Please connect the middle phase's terminal post to its tap on the circuit board: 181 A continuous, 230 V to earth, inside a sealed housing.

Datum: the centre of the post's inner end face. The face is 16 mm across, looks inward (-x) and has an M8 thread. The tap's face is 13 mm square with an M6 thread and looks forward (-y). Its centre lies at x = -44, y = -20, z = -35 mm.

The post and the board are fixed separately, so expect them to be off by up to 1.5 mm across the post's face and 2 mm along x at the tap. The joint mustn't load either of them.

Other phases' bars pass nearby: one up to y = -33 in front, one from y = 22 behind. Lower down both turn toward their own taps and cross beneath, the nearer with its top edge at z = -59. Keep 5.5 mm of air to both. 20,000 a year.

The two faces stand at right angles, so one bend joins them. The strip runs down from the post, turns, and lies across the tap.

I choose copper 22 × 4 mm: 181 A over 88 mm² is 2.1 A/mm², and the whole bar loses less than 1 W. A flexible braid would take up the misalignment too, but it needs two crimped ends. A stamped bar does it with its holes. The one at the post is 11 mm for an M8 screw, which gives 1.5 mm each way. The one at the tap is a 10 × 7.5 mm slot for M6, which gives 2 mm along x. The bar settles before the screws are tightened.

At this width it passes 9 mm from the bar in front and 11 mm from the one behind, and 13 mm above the nearer one where that crosses beneath. It is blanked and pierced, then bent with a 4 mm inside radius, tumbled to take off burrs, and tinned for the joints.

CAD program (OpenSCAD, mm):

```openscad
// AC bar L2.

$fn = 96;

STANDOFF_L = 14;
SPACER_L = 55;
BACK_Y = 180;
BACK_T = 3;
DECK_Y = BACK_Y - BACK_T;
BOARD_T = 2;
POWER_Y = DECK_Y - STANDOFF_L;  // rear face of the power boards
AC_Y = POWER_Y - SPACER_L;
AC_AT = [297, 418];
TAP_H = 14;
AC_OUT_TAPS = [[83, 160], [83, 195], [83, 125]];
BAR_W = 22;
BAR_T = 4;
BAR_X = 424;
BAR_SHIFTS = [0, 0, -11];
// a bar floats 1.5 on its post and 2 along its tap, so that it strains neither
BAR_EYE = 11;
BAR_SLOT = [10, 7.5];
BOX_Y = 143;
BOX_Z = 458;
POST_US = [for (k = [0:3]) -9 + (k - 1.5) * 44];
POST_V = 190;

phase = 1;

tap = AC_AT + AC_OUT_TAPS[phase] - [BAR_X, BOX_Z + POST_V];
tap_x = tap[0];
tap_z = tap[1];
tab = AC_Y - BOARD_T - TAP_H - BAR_T / 2 - BOX_Y - POST_US[phase];
half = BAR_W / 2;
shift = BAR_SHIFTS[phase];
corner_r = 3;
eps = 0.1;

function arc(centre, radius, start, end, steps = 24) =
    [for (i = [0:steps])
        let (a = start + (end - start) * i / steps)
        centre + radius * [cos(a), sin(a)]];

module rounded(size, radius) {
    offset(r = radius) offset(delta = -radius) square(size);
}

module slot(length, width) {
    hull()
        for (side = [-1, 1])
            translate([side * (length - width) / 2, 0]) circle(d = width);
}

// The section of the bent bar; the inside radius is one thickness.
module folded() {
    bend = [-2 * BAR_T, tab + 1.5 * BAR_T];
    polygon(concat(
        [[0, shift]],
        arc(bend, 2 * BAR_T, 0, -90),
        [[tap_x - half, tab - BAR_T / 2], [tap_x - half, tab + BAR_T / 2]],
        arc(bend, BAR_T, -90, 0),
        [[-BAR_T, shift]]
    ));
}

difference() {
    union() {
        translate([-BAR_T, shift - half, tap_z - half])
            rotate([90, 0, 90])
                linear_extrude(BAR_T)
                    rounded([BAR_W, BAR_W - tap_z], corner_r);
        translate([0, 0, tap_z - half])
            linear_extrude(BAR_W) folded();
    }

    // eye for the post
    translate([-BAR_T - eps, 0, 0])
        rotate([0, 90, 0]) cylinder(d = BAR_EYE, h = BAR_T + 2 * eps);

    // slot for the tap
    translate([tap_x, tab + BAR_T, tap_z])
        rotate([90, 0, 0])
            linear_extrude(2 * BAR_T) slot(BAR_SLOT[0], BAR_SLOT[1]);
}
```
